Under the left wall of a jewelry chest runs a plinth strip, one per chest and 10,000 a year. Measure from the chest's rear face, its centre plane and the upper face of its 3 mm floor panel.

The panel's edge lies 112.7 mm from centre and needs a ledge. The chest's wall, 105 to 113 mm from centre, stands on the panel, and a tenon 60 mm long, centred 63.5 mm from the rear, comes down 3 mm to the ledge between 109 and 113 mm. In front, the strip meets a front strip of 12 x 18 mm section at 45 degrees, with the outer corner 128 mm from the rear and 120 mm from centre. The rear end is free.

The wall is glued only at its tenon, so its ends must also be held down, yet be able to shift about 0.2 mm either way with the seasons. The chest stands on polished furniture, which no metal may touch.

To meet the front strip cleanly, this one is cut from the same mahogany moulding, 12 x 18 mm with a 5 x 3 mm rebate. The rebate takes the panel's edge and gives the tenon a floor and an outer wall to be glued to. The strip is 128 mm long, mitred and rounded to 2 mm in front, and simply sawn square behind.

Two staples, driven from below, hold the wall's ends down; their thin wires can give with the wood. They sit 13 and 111 mm from the rear, well outside the tenon. Each crown has a routed slot 5.5 x 1 mm and 1 mm deep, so it can be sunk clear of the furniture. The slots lie 112 mm from centre, 8 mm inside the outer face. From there, a 25 mm staple leaning 7 degrees inward ends in the middle of the 8 mm wall.

The part in CadQuery (millimetres):

```python
"""Left plinth side, underside up: x runs forward from the chest's rear face, y = 0 is the strip's outer face, z = 0 the level of the panel's upper face."""

import cadquery as cq

WIDTH, DEPTH = 240, 128
STRIP_W, STRIP_H = 12, 18
SHOULDER_R, FOOT_R, CORNER_R = 1.5, 0.5, 2  # upper edge, lower edges, front corners
STAPLE_X, STAPLE_Z = 112, (13, 111)  # in one line on each strip
SLOT_L, SLOT_W, SLOT_DEEP = 5.5, 1, 1  # the crowns lie sunk in slots, which are routed
CASE_W = 226
BOTTOM_T = 3
LEDGE = STRIP_W - (WIDTH - CASE_W) / 2  # width of the rebate for the panel's edge and the tenon


def strip_section():
    """The plinth's moulding, underside up, its outer face at x = 0."""
    return (
        cq.Sketch()
        .polygon([
            (LEDGE - STRIP_W, 0),
            (0, 0),
            (0, STRIP_H),
            (-STRIP_W, STRIP_H),
            (-STRIP_W, BOTTOM_T),
            (LEDGE - STRIP_W, BOTTOM_T),
            (LEDGE - STRIP_W, 0),
        ])
        .vertices(">Y")
        .fillet(FOOT_R)
        .reset()
        .vertices(">X and <Y")
        .fillet(SHOULDER_R)
        .reset()
    )


length = DEPTH

mitre = (
    cq.Workplane("XY")
    .polyline([(0, -STRIP_W), (length - STRIP_W, -STRIP_W), (length, 0), (0, 0)])
    .close()
    .extrude(STRIP_H)
)
plan = (
    cq.Workplane("XY", origin=(0, -STRIP_W, 0))
    .box(length, STRIP_W, STRIP_H, centered=False)
    .edges("|Z and >X and >Y")
    .fillet(CORNER_R)
    .intersect(mitre)
)
slots = (
    cq.Workplane("XY", origin=(0, 0, STRIP_H))
    .pushPoints([(x, STAPLE_X - WIDTH / 2) for x in STAPLE_Z])
    .slot2D(SLOT_L, SLOT_W)
    .extrude(-SLOT_DEEP)
)

strip = (
    cq.Workplane("YZ")
    .placeSketch(strip_section())
    .extrude(length)
    .intersect(plan)
    .cut(slots)
)

result = strip
```
